A mower's 4.3 kg generator hangs its pulley through a window in a steel stand, and has to slide to fit and tension its belt; this piece carries it, 300 a year. Taking the centre of the stand's four M6 threads as datum, these lie at ±68 mm across and ±25 mm along the slide, the window is 96 mm wide and 97 mm long, and the generator's axis must travel 18.5 mm either way. The generator is 110 mm in diameter, with M8 threads in its foot at ±38 across and ±20 along and a 22 mm shaft collar; the belt pulls with about 250 N, and the setting is locked from above, in dust and damp.

The generator bolts to the plate from below, and the plate is clamped to the stand from above. Its screws stand beyond the generator's body, with about 7 mm between washer and casing, so they can be reached with the generator and its belt in place, once the hood that covers them is off.

I laser-cut it from 4 mm S235 and zinc plate it, as paint would scrape off where it slides. At 160 mm wide it rests on 32 mm of stand at each side of the window.

Four slots, 6.6 mm wide with 37 mm between end centres, give the whole travel. The two slots on each side lie in line with 6.4 mm of steel between them, and the 108 mm length leaves 7 mm beyond their ends.

Four 9 mm holes take the generator's bolts, whose heads travel inside the window. A 40 mm hole clears the shaft's collar.

The part in OpenSCAD (millimetres):

```openscad
// Generator plate. It slides on the stand to tension the belt; its screws stand clear of the generator and are tightened from above.

$fn = 96;

SIDES = [-1, 1];  // left, right
CLEAR_6 = 6.6;  // clearance holes
CLEAR_8 = 9;
GENERATOR_PITCH = [76, 40];
SLIDE_PLATE = [160, 108];
SLIDE_T = 4;
SLIDE_PITCH = [136, 50];
SLIDE_FORWARD = 14;  // to lay the belt on, and to take up its stretch
SLIDE_BACK = 23;
CORNER_R = 6;

module rounded_rectangle(size, r) {
    offset(r = r)
        square([size[0] - 2 * r, size[1] - 2 * r], center = true);
}

// Slot along y, its length taken between the end centres
module slot(length, d) {
    hull()
        for (b = SIDES)
            translate([0, b * length / 2])
                circle(d = d);
}

module at_corners(pitch) {
    for (a = SIDES, b = SIDES)
        translate([a * pitch[0] / 2, b * pitch[1] / 2])
            children();
}

module plate() {
    linear_extrude(height = SLIDE_T)
        difference() {
            rounded_rectangle(SLIDE_PLATE, CORNER_R);
            circle(r = 20);
            at_corners(GENERATOR_PITCH)
                circle(d = CLEAR_8);
            at_corners(SLIDE_PITCH)
                slot(SLIDE_FORWARD + SLIDE_BACK, CLEAR_6);
        }
}

plate();
```
